- Swings one finger of a two-finger robot gripper. Datum: its 4 mm fixed pivot pin; y outward, z toward the fingertip, x along the pin from the case's mid-plane.
- The finger is 12 mm thick, centred, on a 4 mm pin 40 mm from the pivot. The line between the pins leans 19° outward when open and 30° inward when shut.
- A crosshead drives it with a 4 mm trunnion at y = −29.5, moving from z = 3.1 (open) to −27.5 (shut). The trunnion is free from 5.6 to 10 mm either side of the mid-plane, where its ends enter grooves in the case walls; the opposite finger uses the other end.
- Case walls stand 20 mm apart.
- A parallel link, 6.8 mm wide, pivots at y = 9.5, z = −2.5.
- The crosshead pushes each finger's drive with up to 45 N along z.
- Fat and detergent; 2,000 a year.

The part is a bell crank: a fork for the finger and a slotted lever for the crosshead. Milled from 6061, it keeps both in one piece. Hard anodising lines the bores and slot against pin wear.

It is 19.6 mm wide, with 0.2 mm free at each wall. The 12.2 mm fork leaves two 3.7 mm cheeks. Seen from the side it is 6.8 mm across: when shut, the parallel link's centre line comes within 7.0 mm, so there is no room for more.

The lever stands 103° from the fork. It is 4 mm thick and lies against one side, so the opposite finger can use the same part turned round. The trunnion's distance from the pivot varies from 29.5 to 40.3 mm; the slot's end centres at 29 and 40.8 mm cover that.

Shut, the trunnion presses with 45 / cos 43° = 62 N near the slot's far end. The two strips beside the slot, 1.35 mm wide, are the weakest place: each bends with about 31 N × 5.9 mm, which gives 150 MPa, just over half of yield. A 4.5 mm fillet eases the inner corner.

The model, in OpenSCAD:

```openscad
// Drive link, drawn with its pivot at the origin and its fork along z; when open it leans 19° from there toward +y. Without the lever it is the parallel link.

$fn = 96;

LINK = 40;
LINK_OPEN = 19;
PIN = 4;
LINK_R = 3.4;
LINK_WIDTH = 19.6;
FORK = 12.2;
FORK_DEPTH = 26;
FORK_ROOT = 3;
RUN = 0.1;
LEVER_ANGLE = 6;
LEVER_SLOT = [29, 40.8];
LEVER_THICK = 4;
LEVER_FILLET = 4.5;
eps = 0.01;

lever = true;

function polar(r, angle) = [r * cos(angle), r * sin(angle)];

// Along the drive link's lever; the link runs along z from its pivot.
function lever_point(r) = polar(r, 180 - LEVER_ANGLE + LINK_OPEN);

module slot(start, end, width) {
    hull()
        for (p = [start, end])
            translate(p) circle(d = width);
}

// Extrudes a profile drawn in y and z along +x.
module plate(x, thick) {
    translate([x, 0, 0])
        rotate([90, 0, 90])
            linear_extrude(thick) children();
}

// Fills the inner corner between the link and its lever.
module lever_fillet() {
    half = (90 - LEVER_ANGLE + LINK_OPEN) / 2;
    along = (LINK_R + LEVER_FILLET) / tan(half);
    centre = [-LINK_R - LEVER_FILLET, along];
    difference() {
        polygon([[0, 0], [0, along], centre, lever_point(along)]);
        translate(centre) circle(LEVER_FILLET);
    }
}

module fork() {
    translate([0, 0, LINK])
        rotate([90, 0, 0])
            linear_extrude(4 * LINK_R, center = true)
                offset(r = FORK_ROOT)
                    square([FORK - 2 * FORK_ROOT, 2 * (FORK_DEPTH - FORK_ROOT)], center = true);
}

difference() {
    union() {
        plate(-LINK_WIDTH / 2, LINK_WIDTH)
            slot([0, 0], [0, LINK], 2 * LINK_R);
        if (lever) {
            plate(-LINK_WIDTH / 2, LEVER_THICK)
                slot([0, 0], lever_point(LEVER_SLOT[1] + 0.5), 2 * LINK_R);
            plate(-LINK_WIDTH / 2, LEVER_THICK)
                lever_fillet();
        }
    }
    if (lever)
        plate(-LINK_WIDTH, LINK_WIDTH)
            slot(lever_point(LEVER_SLOT[0]), lever_point(LEVER_SLOT[1]), PIN + RUN);
    fork();
    for (z = [0, LINK])
        translate([0, 0, z])
            rotate([0, 90, 0])
                cylinder(d = PIN + RUN, h = LINK_WIDTH + 2 * eps, center = true);
}
```
